At the rear of a robot's forearm a 15 mm cable bundle enters a hollow shaft that turns ±300°, and it must be held exactly on that shaft's axis, 20 to 35 mm behind the flat rear face of the gear cover. The shaft's end is 85 mm across and stands 5 mm out of that face, inside a 110 mm oil seal. Two M6 threads, 36 mm apart, lie 79 mm below the axis. The bundle's clamp has a 50 mm post with an M6 stud. Below the axis a cap leaves room 110 mm out and 60 mm deep, and the bundle pulls with up to 50 N. 1,500 a year, indoors.

With a 50 mm post, the clamp needs a seat exactly 50 mm below the axis, parallel to it. A small angle gives that: a 56 × 36 mm foot on the cover and a 32 mm leg standing out from it, cut from 3.04 mm S235, bent once and zinc-plated.

The foot starts 57 mm below the axis, so it stays off the seal's 55 mm radius and the seal can be seen. The leg passes 7.5 mm under the turning shaft end. Its M6 thread is 27 mm behind the cover, which puts the 20 mm wide clamp 12 mm clear of the shaft. The leg ends at 39 mm, well inside the cap.

A 50 N pull away from the cover acts 79 mm above the screws. On the 42.8 mm of the foot's width that their holes leave, it gives 60 MPa.

The part in FreeCAD (millimetres):

```python
"""Tail bracket. The cover's rear face is z = 0, with z pointing away from it; y points up, and the shaft's axis is at x = 0, y = 57.04."""

import math
import FreeCAD as App
import Part
from FreeCAD import Vector

CLEARANCE = {3: 3.4, 4: 4.5, 5: 5.5, 6: 6.6, 8: 9, 10: 11, 12: 13.5, 16: 17.5, 20: 22, 24: 26}
SHEET_T, BEND_R = 3.04, 4

BRACKET_FOOT = [(-18, -22), (18, -22)]

width, foot, length, radius = 56, 36, 32, 6
t = SHEET_T
hinge = t + BEND_R
top = hinge + length


def point(y, z):
    return Vector(-width / 2, y, z)


def bend(r):
    """A quarter turn about the hinge, from the foot up to the leg."""
    s = r * math.sqrt(0.5)
    return Part.Arc(point(0, hinge - r), point(s, hinge - s), point(r, hinge)).toShape()


# The bent sheet, seen from the side
profile = Part.Wire([
    Part.makeLine(point(-foot, 0), point(0, 0)),
    bend(hinge),
    Part.makeLine(point(hinge, hinge), point(hinge, top)),
    Part.makeLine(point(hinge, top), point(BEND_R, top)),
    Part.makeLine(point(BEND_R, top), point(BEND_R, hinge)),
    bend(BEND_R),
    Part.makeLine(point(0, t), point(-foot, t)),
    Part.makeLine(point(-foot, t), point(-foot, 0)),
])
piece = Part.Face(profile).extrude(Vector(width, 0, 0))

# The outer corners of the foot and the leg are the only edges as long as the sheet is thick
piece = piece.makeFillet(radius, [e for e in piece.Edges if abs(e.Length - t) < 1e-6])

holes = [Part.makeCylinder(CLEARANCE[6] / 2, t + 2, Vector(x, y, -1)) for x, y in BRACKET_FOOT]
taps = [Part.makeCylinder(6 / 2, t + 2, Vector(0, BEND_R - 1, hinge + 20), Vector(0, 1, 0))]

result = piece.cut(holes + taps).removeSplitter()
Part.show(result)
```
